This panel covers the lower left rear corner of an electric cart, behind the rear wheel, where kerbs and spray hit it. Taking the wheel's centre as zero, and distances out from the cart's centreline, it meets a skirt at 46 mm rearward, a side panel at 270 mm up, which a rear panel follows from 184 mm rearward, and a kick plate that ends 317 mm out; the body's side is 390 mm out and its tail 312 mm rearward at the top seam, both tucking under to about 377 and 237 mm at the lower edge, with a 70 mm corner. It screws to a rail face 387 mm out with 4.2 mm screws at 75 and 160 mm rearward, 259 mm up, hidden by a strip over the seam, and clips to a wheel housing 330 mm out with 6 mm clips at 25° and 55° behind the vertical; the tyre is 330 × 110 mm, centred 322 mm out, and rises 15 mm, and 1,500 are needed a year.

A corner that meets kerbs should give and be cheap to replace, so I form it from ASA sheet to a 3 mm wall. The colour runs right through, so scratches show less than on paint.

The edges round the wheel arch and along the bottom turn inward to 320 mm from the centreline. That makes the panel stiff without ribs, hides its edge, and gives the clips a surface to hold. These returns are drafted 3° so that it leaves the tool.

The arch has a radius of about 196 mm at the side and 192 mm at its inner edge, so the risen tyre still has some 14 mm. Behind the wheel the lower edge is at 15 mm above the wheel's centre.

The two screw holes are plain 5 mm. They are only 85 mm apart, so heat moves them by a few tenths, which the play round a 4.2 mm screw takes up. The seams to skirt and side panel are 2 mm.

The part in FreeCAD (millimetres):

```python
"""Left quarter. x runs rearward from the front axle, z up from the floor, and the left side is -y; the rear wheel's centre lies at x = 1100, z = 165."""

import FreeCAD as App
import Part
from FreeCAD import Vector
from math import atan2, cos, hypot, pi, radians, sin, sqrt, tan

Y = Vector(0, 1, 0)
PANEL_HOLE = 5
WHEELBASE = 1100
AXLE_Z = 165
WALL, GAP, DRAFT = 3, 2, 3
SLOPE = tan(radians(DRAFT))
HALF_W, BOW_R, NOSE_R, TAIL_R, NOSE_X, TAIL_X = 390, 2500, 130, 70, -216, 1412
SKIRT_Z = 160
BELT_Z = 435
FRONT_SEAM, REAR_SEAM = -20, 1284  # the front seam stands upright, and the side panels end at the rear corners to fit the router
SKIRT_SEAM = 1146
CHIN_ROWS = [(80, -112, 1255), (160, -163, 1322), (240, -193, 1374), (320, -210, 1403), (380, -215, 1411), (430, NOSE_X, TAIL_X), (480, NOSE_X, TAIL_X)]  # z, front, rear
TUCK_Z, TUCK_R = 330, 900  # the skirts tuck under below TUCK_Z
SKIRT_DEPTH, REAR_ARCH_R = 70, 196
REAR_ARCH = [(WHEELBASE - REAR_ARCH_R, SKIRT_Z), (WHEELBASE, AXLE_Z + REAR_ARCH_R + 2), (WHEELBASE + REAR_ARCH_R - 10, AXLE_Z + 62)]  # foot, crown, heel
HEEL_R, CORNER_R = 60, 14
ARCH_CLIPS = (25, 55)
ARCH_CLIP_Y = 330
ARCH_CLIP_D = 6
BELT_SCREWS, BELT_SCREW_Z = (1175, 1260), 424

ARCH = Part.Circle(*[Vector(x, 0, z) for x, z in REAR_ARCH])


def block(x, y, z):
    """A box between the pairs of limits x, y and z."""
    return Part.makeBox(x[1] - x[0], y[1] - y[0], z[1] - z[0], Vector(x[0], y[0], z[0]))


def bore(at, way, d, depth=12):
    """A drill through a place, depth to either side of it."""
    return Part.makeCylinder(d / 2, 2 * depth, at - way * depth, way)


def arch_radius(y):
    """Of the face that the skirt turns toward the rear tyre."""
    return ARCH.Radius - (HALF_W - y) * SLOPE


def half_width(z):
    return HALF_W - max(TUCK_Z - z, 0) ** 2 / (2 * TUCK_R)


def round_corner(start, centre, end, r):
    """Start, middle and end of a rounding."""
    middle = (start - centre) + (end - centre)
    middle.normalize()
    return [start, centre + middle * r, end]


def plan(z, front, half, rear, inset=0):
    """The body's outline at one height: a bowed front, round corners, and sides that close in with draft toward nose and tail."""
    bow = BOW_R - inset
    knees = (max(FRONT_SEAM + 12, front - inset + 155), min(REAR_SEAM - 12, rear + inset - 80))
    nose, tail = half - SLOPE * (knees[0] - front - 28), half - SLOPE * (rear - knees[1])
    nose_corner = Vector(front + bow - sqrt(bow**2 - nose**2), nose, z)
    front_knee, rear_knee = [Vector(x, half, z) for x in knees]

    # the nose rounding touches the bow and the side
    r = NOSE_R - inset
    way = front_knee - nose_corner
    way.normalize()
    inward = Vector(way.y, -way.x, 0)
    bow_centre = Vector(front + bow, 0, z)
    q = nose_corner + inward * r - bow_centre
    b = q.dot(way)
    t = -b - sqrt(b**2 - q.dot(q) + (bow - r) ** 2)
    centre = nose_corner + way * t + inward * r
    on_bow = bow_centre + (centre - bow_centre) * (bow / (bow - r))
    side = round_corner(on_bow, centre, nose_corner + way * t, r) + [front_knee, rear_knee]

    # the tail rounding touches the side and the straight rear
    r = TAIL_R - inset
    way = Vector(rear, tail, z) - rear_knee
    way.normalize()
    inward = Vector(way.y, -way.x, 0)
    t = (rear - r - rear_knee.x - r * inward.x) / way.x
    centre = rear_knee + way * t + inward * r
    side += round_corner(rear_knee + way * t, centre, Vector(rear, centre.y, z), r)

    def flank(p):
        return [Part.Arc(p[0], p[1], p[2]), Part.LineSegment(p[2], p[3]), Part.LineSegment(p[3], p[4]), Part.LineSegment(p[4], p[5]), Part.Arc(p[5], p[6], p[7])]

    left = [Vector(p.x, -p.y, p.z) for p in side]
    curves = [Part.Arc(left[0], Vector(front, 0, z), side[0]), *flank(side), Part.LineSegment(side[-1], left[-1]), *flank(left[::-1])]
    return Part.Wire([c.toShape() for c in curves])


def lean(rows, k, column):
    """How much wider a wall is in plan where it leans."""
    a, b = rows[max(k - 1, 0)], rows[min(k + 1, len(rows) - 1)]
    return hypot(1, (b[column] - a[column]) / (b[0] - a[0]))


def hull(inset=0):
    """The whole body below the belt line."""
    rows = CHIN_ROWS
    outlines = [plan(z, front + inset * lean(rows, k, 1), half_width(z) - inset, rear - inset * lean(rows, k, 2), inset) for k, (z, front, rear) in enumerate(rows)]
    return Part.makeLoft(outlines, True, False, False, 8)


def bend(centre, y, r, start, end):
    """Start, middle and end of an arc in x and z."""
    return [Vector(centre.x + r * cos(a), y, centre.z + r * sin(a)) for a in (start, (start + end) / 2, end)]


def side_view(y, inset):
    """The quarter's outline in x and z, from the arch to beyond the tail."""
    d = inset - (HALF_W + y) * SLOPE
    heel_x, foot_z = REAR_ARCH[2][0], SKIRT_Z + 20
    centre = ARCH.Center
    dx = heel_x - HEEL_R - centre.x
    dz = sqrt((ARCH.Radius - HEEL_R) ** 2 - dx**2)
    turn = atan2(dz, dx)
    arch = bend(centre, y, ARCH.Radius + d, radians(120), turn)
    heel = bend(centre + Vector(dx, 0, dz), y, HEEL_R + d, turn, 0)
    corner = bend(Vector(heel_x + CORNER_R, 0, foot_z + CORNER_R), y, CORNER_R - d, pi, 1.5 * pi)
    points = [corner[2], Vector(1450, y, foot_z + d), Vector(1450, y, 470), Vector(arch[0].x, y, 470), arch[0]]
    curves = [Part.Arc(*arch), Part.Arc(*heel), Part.LineSegment(heel[2], corner[0]), Part.Arc(*corner)]
    curves += [Part.LineSegment(a, b) for a, b in zip(points, points[1:])]
    return Part.Wire([c.toShape() for c in curves])


def skirt_form(inset=0):
    """The left rear quarter: arch and lower edge turn inward."""
    y = SKIRT_DEPTH + 10 - HALF_W
    walls = Part.makeLoft([side_view(y, inset), side_view(y - SKIRT_DEPTH - 15, inset)], True, True)
    form = hull(inset).common(walls).common(block((WHEELBASE, 1500), (-450, 0), (0, 460))).Solids[0]
    # the outer rim of the arch and the lower edge, without the edges that run inward
    rim = []
    for e in form.Edges:
        b = e.BoundBox
        if b.ZMax < 459 and b.YMin < y - 1 and b.XLength + b.ZLength > b.YLength / 2:
            rim.append(e)
    return form.makeFillet(9 - inset, rim).toNurbs()  # all faces as splines


def make_left_quarter():
    limits = block((SKIRT_SEAM + GAP / 2, 1500), (-450, SKIRT_DEPTH - HALF_W), (0, BELT_Z - GAP / 2))
    part = skirt_form().common(limits).cut(skirt_form(WALL))
    holes = [bore(Vector(x, -HALF_W, BELT_SCREW_Z), Y, PANEL_HOLE) for x in BELT_SCREWS]
    for angle in ARCH_CLIPS:
        a, r = radians(angle), arch_radius(ARCH_CLIP_Y) - 0.1
        at = Vector(ARCH.Center.x + r * sin(a), -ARCH_CLIP_Y, ARCH.Center.z + r * cos(a))
        way = Vector(-sin(a), -SLOPE, -cos(a))
        way.normalize()
        holes.append(bore(at, way, ARCH_CLIP_D, 6))
    return part.cut(holes)


result = make_left_quarter()
Part.show(result)
```
